This plate is the sliding half of an overload clutch in a toy. It should carry the 0.12 N m that the toy's lift asks, and the lift's friction on top, without slipping. It should let go at about 0.3 N m, in either direction, then catch again by itself.

Datum: the face of the acetal gear that it presses on, and the shaft's axis.
- The gear's face will get the counterpart of whatever you put on yours.
- The hub turns with the plate. Its three lugs, 120° apart, are 4 mm wide and lie 9.4 to 11.2 mm from the axis at their roots, 8.6 mm behind the gear's face. Toward the gear they taper by 0.55° on each face. The plate slides on them.
- A 5.8 mm sleeve runs through the middle.
- A spring 9.3 mm in outside diameter ends 1.4 mm behind the gear's face. It presses with 39 N and gains 10.5 N per mm. The plate can back off 1.0 mm.
- The pinion that drives the gear runs a little past its face, 11.3 mm from the axis.

Greased, indoors; 200,000 a year.

PA6 slides well on the acetal gear and takes the knocks of slipping. The plate is moulded, a disc 22 mm across and 2.4 thick, which clears the passing pinion by 0.3 mm.

Six low cones stand on a 7.5 mm radius. They rise 0.8 mm, so they come out of their pits within the 1.0 mm of travel. Their flanks slope at 30°. As they ride out the spring reaches 39 + 0.8 × 10.5 = 47 N, and with 10° of friction angle the cones alone would slip at 47 × tan 40° × 7.5 = 296 N mm, or 0.296 N m. The torque also presses the plate on the lugs, about 10.1 mm from the axis, and their friction holds it in. So it slips at 0.296 / (1 − tan 10° × tan 40° × 7.5 / 10.1) = 0.33 N m. That is still about 0.3 N m, and leaves 0.21 N m over the lift's 0.12 for friction. Round cones slip alike both ways and drop into the next pit after 60°.

Three notches, open at the rim, are 0.05 mm larger on each face than the lugs' roots. With the lugs' taper that leaves 0.10 to 0.13 mm of room where the plate slides. They lie midway between cones, as a cone's foot reaches out to 9.3 mm. A recess 1 mm deep in the back centres the spring and leaves 1.4 mm of floor. The 6.0 mm bore slides over the sleeve.

The part in build123d (millimetres):

```python
"""Clutch plate. The shaft's axis is z, the gear's face lies at z = -1, and the cones point to +z."""

import math
from build123d import *

WALL = 1.5
DRAFT = 1.0
PLAY = 0.2  # on the diameter of every moulded pivot


def polar(centre, radius, angle):
    return centre[0] + radius * math.cos(math.radians(angle)), centre[1] + radius * math.sin(math.radians(angle))


GEAR_ROOM_X = 11.2
CLUTCH_POSTS, CLUTCH_R, CLUTCH_RAMP, CLUTCH_RISE = 6, 7.5, 30, 0.8  # greased, it slips at 0.33 N m; the lift asks 0.12 without friction
CLUTCH_LUGS, CLUTCH_LUG_R, CLUTCH_LUG_W, CLUTCH_D = 3, (9.4, 11.2), 4, 22  # the plate slides on lugs at its rim
CLUTCH_X = -1.0
CLUTCH_PLATE_T = 2.4
CLUTCH_SLEEVE_D = 5.8
SPRING_D = 9.3
SPRING_FITTED = 7.2
SPRING_X = 0.1 - GEAR_ROOM_X + WALL
ARC = "arc"


def plan(u, v, h):
    return Vector(u, v, h)


def oblong(u0, u1, v0, v1, radius=0):
    return [(u, v, radius) for u, v in ((u0, v0), (u1, v0), (u1, v1), (u0, v1))]


def arc_centre(a, m, b):
    p, q = m - a, b - a
    n = p.cross(q)
    return a + (n.cross(p) * q.dot(q) + q.cross(n) * p.dot(p)) / (2 * n.dot(n)), n.normalized()


def stretches(outline, inset=0.0):
    """The lines and arcs of an outline as [start, point on the arc or None], moved inward by inset."""
    out, flat = [], [Vector(p[0], p[1]) for p in outline]
    for k, p in enumerate(outline):
        if p[2:] == (ARC,):
            out[-1][1] = flat[k]
        elif p[2:] and p[2]:
            back, on = (flat[k - 1] - flat[k]).normalized(), (flat[(k + 1) % len(flat)] - flat[k]).normalized()
            half, radius = math.acos(back.dot(on)) / 2, p[2]
            out.append([flat[k] + back * radius / math.tan(half), flat[k] + (back + on).normalized() * radius * (1 / math.sin(half) - 1)])
            out.append([flat[k] + on * radius / math.tan(half), None])
        else:
            out.append([flat[k], None])
    if not inset:
        return out
    up = Vector(0, 0, math.copysign(1, sum(a.cross(b).Z for a, b in zip(flat, flat[1:] + flat[:1]))))
    normals = []
    for (a, m), (b, _) in zip(out, out[1:] + out[:1]):
        centre, axis = arc_centre(a, m, b) if m is not None else (None, None)
        normals.append([up.cross(b - a if m is None else axis.cross(p - centre)).normalized() for p in (a, a if m is None else m, b)])
    return [[a + (normals[k - 1][2] + normals[k][0]) * inset / (1 + normals[k - 1][2].dot(normals[k][0])),
             None if m is None else m + normals[k][1] * inset] for k, (a, m) in enumerate(out)]


def level(view, outline, h, inset=0.0):
    """An outline laid in a view at height h, which may be a function of u and v."""
    spot = lambda p: None if p is None else view(p.X, p.Y, h(p.X, p.Y) if callable(h) else h)
    ring = [(spot(a), spot(m)) for a, m in stretches(outline, inset)]
    return [(a, m, b) for (a, m), (b, _) in zip(ring, ring[1:] + ring[:1])]


def edge(a, m, b):
    return Edge.make_line(a, b) if m is None else Edge.make_three_point_arc(a, m, b)


def poles(a, m, b):
    """A line or arc as three weighted poles."""
    if m is None:
        return [a, (a + b) / 2, b], [1, 1, 1]
    centre, middle = arc_centre(a, m, b)[0], (a + b) / 2
    weight = (middle - centre).length / (a - centre).length
    return [a, centre + (middle - centre) / weight ** 2, b], [1, weight, 1]


def band(low, high):
    """The face between two stretches: a plane, cylinder or cone wherever it can be one."""
    (a, m, b), (c, n, d) = low, high
    if m is None and n is None and abs((b - a).cross(c - a).normalized().dot(d - a)) < 1e-7:
        return Face(Wire.make_polygon([a, b, d, c]))
    if m is not None and n is not None:
        (centre, axis), (other, _) = arc_centre(a, m, b), arc_centre(c, n, d)
        if ((c - a) - (d - b)).length + ((c - a) - (n - m)).length < 1e-7:
            return Face.extrude(edge(a, m, b), c - a)
        if (other - centre).cross(axis).length + abs((a - centre).cross(axis).dot(c - centre)) + abs((b - centre).cross(axis).dot(d - centre)) < 1e-6:
            turn = math.degrees(math.atan2((a - centre).cross(b - centre).dot(axis), (a - centre).dot(b - centre))) % 360
            return Face.revolve(Edge.make_line(a, c), turn, Axis(centre, axis))
    return Face.make_surface_from_curves(edge(*low), edge(*high))


def lofted(*levels, blend=()):
    """A solid through levels. A level whose index is in blend is the corner that a round cuts off between its neighbours."""
    faces, k = [Face(Wire([edge(*s) for s in end])) for end in (levels[0], levels[-1])], 0
    while k < len(levels) - 1:
        if k + 1 in blend:
            for three in zip(*levels[k:k + 3]):
                points, weights = zip(*(poles(*s) for s in three))
                faces.append(Face.make_bezier_surface(list(points), list(weights)))
        else:
            faces += [band(*pair) for pair in zip(levels[k], levels[k + 1])]
        k += 2 if k + 1 in blend else 1
    return Solid(Shell(faces))


def pad(view, outline, h0, h1, draft=DRAFT, bevel=0.0, inset=0.0):
    """An outline drawn from h0 to h1, narrowing by the draft, with a bevel at h1."""
    knee = h1 - math.copysign(bevel, h1 - h0)
    lean = inset + abs(knee - h0) * math.tan(math.radians(draft))
    return lofted(level(view, outline, h0, inset), level(view, outline, knee, lean), *([level(view, outline, h1, lean + bevel)] if bevel else []))


def turning(view, at, profile):
    """A round feature at (u, v) from its (diameter, h) steps."""
    origin, axis = view(*at, 0), view(0, 0, 1)
    corners = [(0, profile[0][1]), *profile, (0, profile[-1][1])]
    return Solid.revolve(Face(Wire.make_polygon([view(at[0] + d / 2, at[1], h) for d, h in corners])), 360, Axis(origin, axis))


def post(view, at, d, h0, h1, draft=DRAFT, bevel=0.0):
    """A round boss, peg or hole of diameter d at h0, narrowing by the draft toward h1."""
    knee = h1 - math.copysign(bevel, h1 - h0)
    tip = d - 2 * abs(knee - h0) * math.tan(math.radians(draft))
    return turning(view, at, [(d, h0), (tip, knee), *([(tip - 2 * bevel, h1)] if bevel else [])])


def rod(view, at, d, h0, h1, bevel=0.0):
    return post(view, at, d, h0, h1, 0, bevel)


def join(*solids):
    add(list(solids))


def cut(*solids):
    add(list(solids), mode=Mode.SUBTRACT)


def clutch_posts(grown):
    return [post(plan, polar((0, 0), CLUTCH_R, 360 * k / CLUTCH_POSTS), 4 + 4 * grown, CLUTCH_X - 0.1, CLUTCH_X + CLUTCH_RISE + grown, draft=90 - CLUTCH_RAMP) for k in range(CLUTCH_POSTS)]


def clutch_lugs(play, z0, z1, draft):
    """They stand between the posts."""
    lug = pad(plan, oblong(CLUTCH_LUG_R[0] - play, CLUTCH_LUG_R[1] + play, -CLUTCH_LUG_W / 2 - play, CLUTCH_LUG_W / 2 + play), z0, z1, draft)
    return [lug.rotate(Axis.Z, 180 / CLUTCH_POSTS + 360 * k / CLUTCH_LUGS) for k in range(CLUTCH_LUGS)]


back, seat = CLUTCH_X - CLUTCH_PLATE_T, SPRING_X + SPRING_FITTED
with BuildPart() as part:
    join(rod(plan, (0, 0), CLUTCH_D, CLUTCH_X, back), *clutch_posts(0))
    cut(*clutch_lugs(0.05, back - 1, CLUTCH_X + 1, 0), post(plan, (0, 0), SPRING_D + 0.4, back - 0.1, seat), rod(plan, (0, 0), CLUTCH_SLEEVE_D + PLAY, back, CLUTCH_X + 1))

result = part.part
```
